- Holds the fixed end of a small drag chain beside a post in a robot's tower.
- Datum: centre of the chain's end link.
- End link: 22 mm wide, 28 mm high, flat-backed, with two M3 screws 7 mm above and below the datum. Nothing behind it can hold a nut during assembly.
- Post: aluminium profile, 20 mm wide, centre line 30 mm to one side. Its slot takes M5 slot nuts at any height.
- The chain's middle runs 12 mm in front of the post's face.
- If the chain jams, the lift can pull on it with 500 N along the post.
- Indoors, dry. 100 a year.

The link only has to be carried 30 mm sideways from the post, so a flat plate does it without a bend. It is 54 x 60 mm, laser cut from 2 mm steel and zinc plated.

It covers the post's full width and takes two M5 screws 36 mm apart, which stop it from turning. The link's two holes get clinch nuts, so its screws go in from the front.

A jammed chain pulls 11 mm in front of the plate's middle and twists the overhang: 3 x 500 x 11 / (60 x 2²) is about 69 MPa of shear, roughly half of what the steel bears before it yields. In its own plane the plate is far stronger: 500 x 20 / (2 x 60² / 6) is 8 MPa at the post's edge.

The part in OpenSCAD (millimetres):

```openscad
// Chain anchor. The end link's centre is at x = 50, y = 0, and the post's centre line at x = 80; z = 0 lies against the post.

$fn = 96;

CLEAR_5 = 5.5;  // ISO 273 medium
CLINCH_3 = 4.2;  // holes for self-clinching nuts
SHEET = 2;  // brackets and trays
POST_X = 80;
POST_W = 20;
POST_SIDE = POST_X + POST_W / 2;
CHAIN_FIXED = [-50, 1045];
CHAIN_HOLES = [[0, 7], [0, -7]];
ANCHOR_ZS = [1027, 1063];
eps = 0.01;

module holes(spots, d, depth) {
    for (p = spots)
        translate([p[0], p[1], -eps])
            cylinder(d = d, h = depth + 2 * eps);
}

module rounded(w, l, r, x = 0, y = 0) {
    translate([x, y])
        offset(r = r)
            square([w - 2 * r, l - 2 * r], center = true);
}

module anchor() {
    difference() {
        linear_extrude(SHEET)
            rounded(POST_SIDE + CHAIN_FIXED[0] + 14, 60, 4, (POST_SIDE - CHAIN_FIXED[0] - 14) / 2);
        holes([for (z = ANCHOR_ZS) [POST_X, z - CHAIN_FIXED[1]]], CLEAR_5, SHEET);
        holes([for (p = CHAIN_HOLES) [p[0] - CHAIN_FIXED[0], p[1]]], CLINCH_3, SHEET);
    }
}

anchor();
```
